A driverless stacker's steered drive wheel hangs from a slewing bearing under a 15.88 mm deck plate. We need the seat between plate and bearing, 150 a year. All sizes are from the steering axis. The plate has a hole of 172 mm, through which the bearing's turning ring, 168 mm in diameter, passes. The fixed ring is 228 mm outside and has eight M10 threads on a 200 mm circle, the first at 22.5°, and two 10 mm dowels on the same circle at 0° and 180°. The bearing needs a seat flat within 0.1 mm, but the plate belongs to a large welded chassis that distorts by more. The wheel presses up with about 5 kN, and a drive, brake or side force of up to 2.5 kN at the floor, 308 mm below, tilts the joint. Indoor use.

The difficulty is flatness after welding. Machining the whole deck would be slow, so I give the bearing its own raised ring and machine only that.

It is S355, laser-cut from 4.76 plate and welded under the deck. Once the chassis is welded it is faced to 3 mm, which leaves about 1.8 of stock to take out the distortion. The outside is 228, equal to the bearing. The hole is 172, equal to the deck's, and leaves 2 all round the turning ring.

That makes a land 28 wide with the 200 circle at its middle, so each 11 mm screw hole keeps 8.5 of metal on both sides. Screw and dowel holes are drilled with the deck after welding, so they line up. The tilting moment, 2.5 kN x 0.308 m = 0.77 kNm, passes as pressure on the land and pull in the screws; the pad itself hardly bends.

CAD program (CadQuery, mm):

```python
"""Slewing pad. Welded under the drive plate; once the chassis is welded it is faced flat within 0.1, and drilled with the plate."""

import cadquery as cq

CLEARANCE = {3: 3.4, 4: 4.5, 5: 5.5, 6: 6.6, 8: 9, 10: 11, 12: 13.5, 16: 17.5}
SLEW_HOLE = 172
SLEW_PAD_D = 228
SLEW_PAD_H = 3
SLEW_OUTER_PCD = 200
SLEW_DOWEL = 10


result = (
    cq.Workplane("XY")
    .circle(SLEW_PAD_D / 2)
    .circle(SLEW_HOLE / 2)
    .polarArray(SLEW_OUTER_PCD / 2, 22.5, 360, 8)
    .circle(CLEARANCE[10] / 2)
    .polarArray(SLEW_OUTER_PCD / 2, 0, 360, 2)
    .circle(SLEW_DOWEL / 2)
    .extrude(-SLEW_PAD_H)
)
```
